- What it does: protects the far and lower edges of a surveying instrument's right side cover from knocks, and carries the mark from which the instrument's height is taped.
- Datum: the tilt axis; x outward from the instrument's middle, y away from the observer, z up.
- Side cover: rim at x = 69.8. Its visible face is at x = 91 at axis height and leans in 1.2 degrees upward. Beyond y = 33.5 (an edge that leans to y = 25.5 between z = -30 and 100) and below z = -140 it steps in by 2 mm to make room.
- Cover wells: 9.1 mm across, floors at x = 82, at (y 44, z 30) and (y -14, z -156). M3 screws pass through them into the frame.
- Cover's gate land: under the step's lower wall at y = 10, 9 mm wide, 0.2 mm high and 2.6 mm long from the rim. Its gate scar needs room too.
- Handle cap: begins at z = 55.2.
- Height mark: 158 mm below the tilt axis.
- Outdoors, -20 to +50 C, often set down on its edges.
- Quantity: 2,000 a year.

An L-shaped shell fills the cover's step. With 2 mm of room I give it a 1.8 mm wall, which leaves 0.2 mm beneath it. The seam beside the cover's face is 0.2 mm at the rim and opens to 0.6 to 0.7 mm at the face, because the cover's edge and the guard's each lean 0.6 degrees away from the other for their moulds. PC-ABS is tough in frost, and the open shape comes out of a plain two-plate mould.

The guard needs no screws of its own. Two sleeves reach into the cover's wells and end in 2 mm floors, so the M3 screws that hold the cover clamp the guard too, with their heads sunk in 6.4 mm wells. Both sleeves end flush with the guard's outer skin. Cut off square at x = 89.1, the one at (y 44, z 30) would come out through the sloping far flank: its rim would stand up to 1.8 mm proud there, and widen outward, an undercut in the mould. Flush with the slope, its well still holds the screw's head over 1 mm deep.

The height mark is a notch 20 mm wide and 0.8 mm deep, whose lower edge lies at -158 mm; 1 mm of wall remains behind it. A bead 3.5 mm wide on the face (4 mm at the rim) and 0.8 mm high follows the inner edge. The gate sits on a small flat land under the lower rim, where its scar is out of sight. Inside the lower wall, a recess 11 mm wide and 0.7 mm deep clears the cover's own gate land and leaves 1.1 mm of wall.

The part in build123d (millimetres):

```python
"""Right guard."""

import math
from build123d import *

ADD = Mode.ADD
CUT = Mode.SUBTRACT
CLEARANCE = {2: 2.4, 2.5: 2.9, 3: 3.4, 4: 4.5, 6: 6.6}  # ISO 273 medium
DRAFT = 1
NOTCH_Z = -158
GASKET_T = 0.8
FRAME_X = 69
BOTTOM_Z = -167
TOP_Z = 69
HALF_DEPTH = 65
FRAME_PARTING = 10
FRAME_DRAFT = 0.6
SIDE = [(-HALF_DEPTH, BOTTOM_Z + 0.8, 7), (FRAME_PARTING, BOTTOM_Z, 100), (HALF_DEPTH, BOTTOM_Z + 0.6, 10), (HALF_DEPTH, -15, 1000), (55, TOP_Z - 0.6, 7),
        (2, TOP_Z, 200), (-59.5, 65, 14), (-HALF_DEPTH, -10, 1400)]
COVER_X = FRAME_X + GASKET_T
COVER_RISE, COVER_TILT, COVER_EDGE = 21.2, 1.2, 4.5  # the outer face is 21.2 off the rim at axis height and leans in upward
COVER_SIDE = [(-HALF_DEPTH, BOTTOM_Z + 0.5, 8), (HALF_DEPTH, BOTTOM_Z + 0.5, 11), *SIDE[3:]]
GUARD_T, SEAM, GUARD_TOP = 1.8, 0.2, 55
BEAD_W, BEAD_H = 4, 0.8  # runs along the inner edge of each guard and on round its cap
GUARD_SIDE = [*COVER_SIDE[:3], (52.5, 90, 8), (-57.7, 90, 8), COVER_SIDE[-1]]
GUARD_FLANKS = [3, 15, 15, 3, 6.5, 6.5]
GREY_ZONE = [(-80, -140), (33.5, -140, 8), (33.5, -30, 600), (25.5, 100), (-80, 100)]
COVER_SCREWS = [(-45, 47), (44, 30), (-14, -156)]
COVER_SCREW_X, WELL_D = 84, 6.4


def fillets(corners):
    """For each corner (u, v, radius): where its arc starts, its middle, its end and its centre."""
    arcs = []
    for before, corner, after in zip(corners[-1:] + corners[:-1], corners, corners[1:] + corners[:1]):
        at, radius = Vector(*corner[:2]), corner[2] if len(corner) > 2 else 0
        back, on = (Vector(*before[:2]) - at).normalized(), (Vector(*after[:2]) - at).normalized()
        if not radius:
            arcs.append((at, None, at, None))
            continue
        half, inward = math.radians(back.get_angle(on)) / 2, (back + on).normalized()
        centre, reach = at + inward * (radius / math.sin(half)), radius / math.tan(half)
        arcs.append((at + back * reach, centre - inward * radius, at + on * reach, centre))
    return arcs


def outline(corners):
    """The face inside a polygon whose corners are rounded."""
    arcs, edges = fillets(corners), []
    for (start, middle, end, _), following in zip(arcs, arcs[1:] + arcs[:1]):
        if middle is not None:
            edges.append(Edge.make_three_point_arc(start, middle, end))
        edges.append(Edge.make_line(end, following[0]))
    return Face(Wire(edges))


def inset(corners, by, least=0.3, concentric=True):
    """An anticlockwise polygon with its sides moved inward; by is one distance, or one for the side after each corner."""
    by = list(by) if isinstance(by, (list, tuple)) else [by] * len(corners)
    moved = []
    for k, corner in enumerate(corners):
        at = Vector(*corner[:2])
        come, go = (at - Vector(*corners[k - 1][:2])).normalized(), (Vector(*corners[(k + 1) % len(corners)][:2]) - at).normalized()
        turn = come.cross(go).Z
        at += (go * by[k - 1] - come * by[k]) / turn
        radius = corner[2] if len(corner) > 2 else 0
        if radius and concentric:
            radius = max(radius - math.copysign(1, turn) * min(by[k - 1], by[k]), least)
        moved.append((at.X, at.Y, radius))
    return moved


def oblong(u0, u1, v0, v1, radius=0):
    return [(u0, v0, radius), (u1, v0, radius), (u1, v1, radius), (u0, v1, radius)]


def centred(width, height, radius=0, at=(0, 0)):
    return oblong(at[0] - width / 2, at[0] + width / 2, at[1] - height / 2, at[1] + height / 2, radius)


def lean(depth, draft=DRAFT):
    return abs(depth) * math.tan(math.radians(draft))


def side(x):
    """Sketch plane across x: u is y, v is z."""
    return Plane.YZ.offset(x)


def prism(plane, corners, depth, draft=0):
    """An outline extruded from its plane, narrowing by the draft."""
    if not draft:
        return Solid.extrude(plane * outline(corners), plane.z_dir * depth)
    far = inset(corners, lean(depth, draft))
    return Solid.make_loft([(plane * outline(corners)).outer_wire(), (plane.offset(depth) * outline(far)).outer_wire()], ruled=True)


def rods(plane, places, d, depth, draft=0, end_d=None):
    """Round posts or holes from a plane, narrowing by the draft or to a given diameter."""
    end_d = d - 2 * lean(depth, draft) if end_d is None else end_d
    feet = [Plane(plane.from_local_coords((u, v, 0)), x_dir=plane.x_dir, z_dir=plane.z_dir * math.copysign(1, depth)) for u, v in places]
    return [Solid.make_cylinder(d / 2, abs(depth), foot) if end_d == d else Solid.make_cone(d / 2, end_d / 2, abs(depth), foot) for foot in feet]


def dome(plane, corners, height, flanks, edge, wall=0, bulge=0.29, tilt=0, past=0):
    """A crowned body over an outline: its sides curve in by the flanks and end in a rounded edge. With a wall, the room inside it."""
    flanks = list(flanks) if isinstance(flanks, (list, tuple)) else [flanks] * len(corners)
    sections = []
    for share, spread in ((0, 0), (0.5, bulge), (1, 1)):
        rim = inset(inset(corners, wall), [f * spread for f in flanks], concentric=False)
        rise = ((abs(height) - wall) * share - past * (1 - share)) * math.copysign(1, height)
        sections.append((plane.offset(rise) * (Rot(tilt * share, 0, 0) * outline(rim))).outer_wire())
    body = Solid.make_loft(sections)
    top = body.faces().filter_by(GeomType.PLANE).sort_by(Axis(plane.origin, plane.z_dir * height))[-1]
    return body.fillet(max(edge - wall, 0.5), top.edges()) if edge else body


def pad(plane, corners, depth, draft=0, mode=ADD):
    add(prism(plane, corners, depth, draft), mode=mode)


def pocket(plane, corners, depth, draft=0):
    pad(plane, corners, depth, draft, CUT)


def holes(plane, places, d, depth, draft=0, end_d=None):
    add(rods(plane, places, d, depth, draft, end_d), mode=CUT)


UNDER_GUARD = GUARD_T + SEAM
COVER_GATE_Y, GUARD_GATE_Y, COVER_FOOT = 10, -10, COVER_SIDE[0][1]
GATE_LAND, GATE_RECESS = (9, 0.2, 2.6), (11, 0.7, 3.5)  # width, depth, length from the rim
COVER_FACE = Plane(side(COVER_X + COVER_RISE).location * Rot(-COVER_TILT, 0, 0))


def under_rim(size, y, z, mode=ADD):
    """A land or recess that stands down from a wall's face at the rim's lower edge."""
    width, depth, length = size
    pad(side(COVER_X), oblong(y - width / 2, y + width / 2, z - depth, z + 1, 0.4), length, DRAFT, mode)


def guard_skin(wall=0):
    return dome(side(COVER_X), GUARD_SIDE, COVER_RISE, GUARD_FLANKS, COVER_EDGE, wall, tilt=-COVER_TILT, past=1 if wall > 0 else 0)


with BuildPart() as guard:
    add(guard_skin())
    add(guard_skin(-BEAD_H) & prism(side(COVER_X), inset(GREY_ZONE, -SEAM - BEAD_W), 30, FRAME_DRAFT))
    sleeves = rods(side(COVER_SCREW_X - UNDER_GUARD), COVER_SCREWS[1:], WELL_D + 2.4, 12, -DRAFT)
    add(guard_skin(GUARD_T) - sleeves, mode=CUT)  # the sleeves are left standing in the room, and so end flush with the outer skin
    pocket(side(COVER_X), inset(GREY_ZONE, -SEAM), 30, -FRAME_DRAFT)
    pocket(side(COVER_X), oblong(-90, 90, GUARD_TOP, 120), 30, -FRAME_DRAFT)
    holes(side(COVER_SCREW_X), COVER_SCREWS[1:], WELL_D, 12, -DRAFT)
    holes(side(COVER_SCREW_X), COVER_SCREWS[1:], CLEARANCE[3], -UNDER_GUARD)
    under_rim(GATE_LAND, GUARD_GATE_Y, COVER_FOOT)
    under_rim(GATE_RECESS, COVER_GATE_Y, COVER_FOOT + GUARD_T, CUT)
    pocket(COVER_FACE.offset(1), centred(20, 3, 1.4, (3, NOTCH_Z + 1.5)), -1.8)  # notch for measuring the instrument's height

result = guard.part
```
